Each end of a router's bridge has an upright drive motor, cables and a small circuit board, all in the reach of dust. This part is the front and roof of their housing.

Sizes are outward from the housing's open side, which the bridge's end plate covers to 955 mm up, across a 5 mm gap, and upward from its foot plate.

- The foot plate ends 345 mm out.
- Two flat side plates, inner faces 336 mm apart, will be cut to this part's profile.
- Motor: 180 mm square, middle 115 out, top 211 up.
- Cable bundle: rises between 229 and 321 out, begins to turn inward at 365 up, and runs level at 465 up.
- Circuit board: top edge 665 up, leads to 130 out.
- Dust should not settle deep on it.
- No load but its own weight; 24 a year.

At 24 a year a moulded hood would never repay its tool, so this is one strip of 2 mm DC01 sheet, laser-cut and bent once.

The profile follows what is inside. The front stands upright to 455 mm, which clears the rising cables by about 20 mm until they have begun to turn. It then slopes straight back over the bend to 900 mm up at the open side, 55 mm below the end plate's top, and passes about 65 mm above the circuit board's leads. The slope is steep, 38° from upright, so dust slides off. A flat roof 150 mm deep at 750 mm would also cover the board, but dust could heap some 100 mm deep on it against the end plate, and fall through the 5 mm gap onto the board. So there is no flat roof, and a push-on rubber edge seal closes the gap: its 12 mm side bulb lies under the slope's top edge and presses on the end plate.

The strip is 336 mm wide to fit between the side plates. One bend of 2 mm inside radius, and the side plates along both edges, stiffen it enough for a cover, and it weighs about 5.4 kg.

The model, in build123d:

```python
"""Drive hood. X runs outward from the open side, Y up from the foot plate, and Z across, from the middle."""

from build123d import *

SKIN = 2
BOX_IN = 255
BOX_OUT = 600
HOOD_W = 340
HOOD_H = 900
HOOD_KNEE = 455


def inset(path, by):
    """An open path moved to its left."""
    ways = [(Vector(b) - Vector(a)).normalized() for a, b in zip(path, path[1:])]
    lefts = [Vector(-w.Y, w.X) for w in ways]
    moved = [Vector(p) + (a + b) * (by / (1 + a.dot(b))) for p, a, b in zip(path, lefts[:1] + lefts, lefts + lefts[-1:])]
    return [(p.X, p.Y) for p in moved]


def bend_radius(thickness):
    return thickness if thickness < 6 else 1.5 * thickness


def fold(path, thickness, length, z=0):
    """Sheet that lies to the left of a path, bent at each of its corners."""
    inner, radius = inset(path, thickness), bend_radius(thickness)
    with BuildSketch(Plane.XY.offset(z)) as sketch:
        Polygon(*path, *reversed(inner), align=None)
        for a, b, c, opposite in zip(path, path[1:], path[2:], inner[1:]):
            left = (Vector(b) - Vector(a)).cross(Vector(c) - Vector(b)).Z > 0
            for corner, outside in ((b, left), (opposite, not left)):
                fillet(sketch.vertices().sort_by_distance((*corner, 0))[0], radius + thickness * outside)
    extrude(sketch.sketch, amount=length, dir=(0, 0, 1))


HOOD_DEPTH = BOX_OUT - BOX_IN
# No flat roof, on which dust would heap up. The top edge is cut square, so it ends just short of the open side; a push-on rubber seal goes on it.
HOOD = [(HOOD_DEPTH, 0), (HOOD_DEPTH, HOOD_KNEE), (SKIN, HOOD_H)]

with BuildPart() as hood:
    fold(HOOD, SKIN, HOOD_W - 2 * SKIN, SKIN - HOOD_W / 2)

result = hood.part
```
